The front of a pulling hydraulic cylinder needs a piece that guides a 32 mm rod, seals it and lets oil through at 230 bar. Measure from the joint between barrel and manifold. The barrel's bore is 60 mm, with a lead-in over its last 3 mm. The manifold is 50 mm thick; its bore is 60 mm up to 12 mm, then 62 mm, and two opposed oil passages, 14.5 mm wide, enter it at 20 mm, each midway between two screws. Eight M8 screws on a 75 mm circle pass through this piece and the manifold into the barrel. The piston's 40 mm nose may enter by 10 mm at the end of overrun. A bought rod seal, 32 × 42 × 7 mm, and a bellows with a 50 mm cuff, 12 mm long, belong to it. 1,500 a year.

Oil tries to push this piece out with 2,215 mm² × 23 MPa = 51 kN, or 6.4 kN for each screw, so it has a 90 mm flange, 10 mm thick, on the manifold.

Its spigot reaches 12 mm into the barrel and bridges the joint. Three O-rings seal it: one in the barrel, and one on each side of the passages in the manifold. It steps from 62 to 60 mm, so the two lower rings pass the passage mouths without touching them.

A 12 mm cross hole leads oil inside. From there it runs along a 44 mm counterbore round the rod, which also gives the piston's nose room. The rod seal sits at the bottom of this counterbore, where it is 42 mm wide, and beyond it 33 mm of plain bore guides the rod with 0.08 mm of play. Ductile iron runs well against chrome. Spigot, bore and seal seat are turned in one chucking, which keeps them true to each other.

The rod seal can only go in from the spigot's end, past the sharp inner mouths of the cross hole, 14 to 26 mm from the joint. In a counterbore of 42 mm all the way it would be pushed over them, and they could cut it. So the counterbore is 44 mm wide from its open end to 27 mm past the joint, which leaves 1 mm all round the seal, and narrows to 42 mm over the next 3 mm; the seal begins at 31 mm.

The model, in FreeCAD:

```python
"""Gland. z runs along the rod, out of the cylinder; the joint between barrel and manifold is at z = 408."""

import math

import FreeCAD as App
import Part
from FreeCAD import Vector

CLEAR = {3: 3.4, 4: 4.5, 5: 5.5, 6: 6.6, 8: 9, 10: 11, 12: 13.5, 16: 17.5, 20: 22, 24: 25}  # ISO 273


def polar(r, angle):
    return r * math.cos(math.radians(angle)), r * math.sin(math.radians(angle))


def circle(d, count, start=0, z=0):
    return [Vector(*polar(d / 2, start + 360 * k / count), z) for k in range(count)]


CORD_ROOM = 2.4


def bolts(screws, z=0):
    return circle(screws[2], screws[1], 180 / screws[1], z)


class CYLINDER:
    bore = 60
    mouth = 62
    d = 90
    rod = 32
    head = (408, 458)
    flange = 10
    screws = (8, 8, 75)
    passage = 428


class BELLOWS:
    cuff = 50


def half(points):
    """The half section (r, z) of a round piece."""
    corners = [Vector(r, 0, z) for r, z in points]
    return Part.Face(Part.makePolygon(corners + corners[:1]))


def band(bore, d, z0, z1):
    return half([(bore / 2, z0), (d / 2, z0), (d / 2, z1), (bore / 2, z1)])


def revolved(face):
    return face.revolve(Vector(0, 0, 0), Vector(0, 0, 1), 360)


RELIEF = 4.15  # width of the O-ring grooves
ROD_SEAL = (CYLINDER.rod, 42, 7)
GLAND_FACE, GLAND_END, SEAL_SEAT = CYLINDER.head[1] + CYLINDER.flange, CYLINDER.head[0] - 12, CYLINDER.head[1] - 12
GLAND_PROFILE = [(CYLINDER.rod / 2 + 0.6, GLAND_FACE + 12), (BELLOWS.cuff / 2 - 0.5, GLAND_FACE + 12), (BELLOWS.cuff / 2, GLAND_FACE + 11.5), (BELLOWS.cuff / 2, GLAND_FACE), (CYLINDER.d / 2 - 1, GLAND_FACE), (CYLINDER.d / 2, GLAND_FACE - 1),
                 (CYLINDER.d / 2, CYLINDER.head[1]), (CYLINDER.mouth / 2 - 0.03, CYLINDER.head[1]), (CYLINDER.mouth / 2 - 0.03, CYLINDER.passage + 10),
                 (CYLINDER.bore / 2 - 0.03, CYLINDER.passage + 8), (CYLINDER.bore / 2 - 0.03, GLAND_END + 1), (CYLINDER.bore / 2 - 1, GLAND_END),
                 (ROD_SEAL[1] / 2 + 1, GLAND_END), (ROD_SEAL[1] / 2 + 1, CYLINDER.passage + 7), (ROD_SEAL[1] / 2, CYLINDER.passage + 10), (ROD_SEAL[1] / 2, SEAL_SEAT),
                 (CYLINDER.rod / 2 + 0.04, SEAL_SEAT), (CYLINDER.rod / 2 + 0.04, GLAND_FACE + 11.4)]  # wider as far as the cross hole, whose mouths would cut the rod seal on its way in
GLAND_RINGS = (GLAND_END + 6, CYLINDER.passage - 13, CYLINDER.passage + 16)
GLAND_GROOVES = [(d - 2 * CORD_ROOM, z - RELIEF / 2, z + RELIEF / 2) for z, d in zip(GLAND_RINGS, (CYLINDER.bore, CYLINDER.bore, CYLINDER.mouth))]
GLAND_HOLES = [Part.makeCylinder(12 / 2, CYLINDER.bore + 2, Vector(-CYLINDER.bore / 2 - 1, 0, CYLINDER.passage), Vector(1, 0, 0))]
GLAND_HOLES += [Part.makeCylinder(CLEAR[8] / 2, CYLINDER.flange + 2, place - Vector(0, 0, CYLINDER.flange + 1)) for place in bolts(CYLINDER.screws, GLAND_FACE)]

piece = revolved(half(GLAND_PROFILE))
for hole in GLAND_HOLES:
    piece = piece.cut(hole)
for root, z0, z1 in GLAND_GROOVES:
    piece = piece.cut(revolved(band(root, root + 14, z0, z1)))

result = piece
Part.show(result)
```
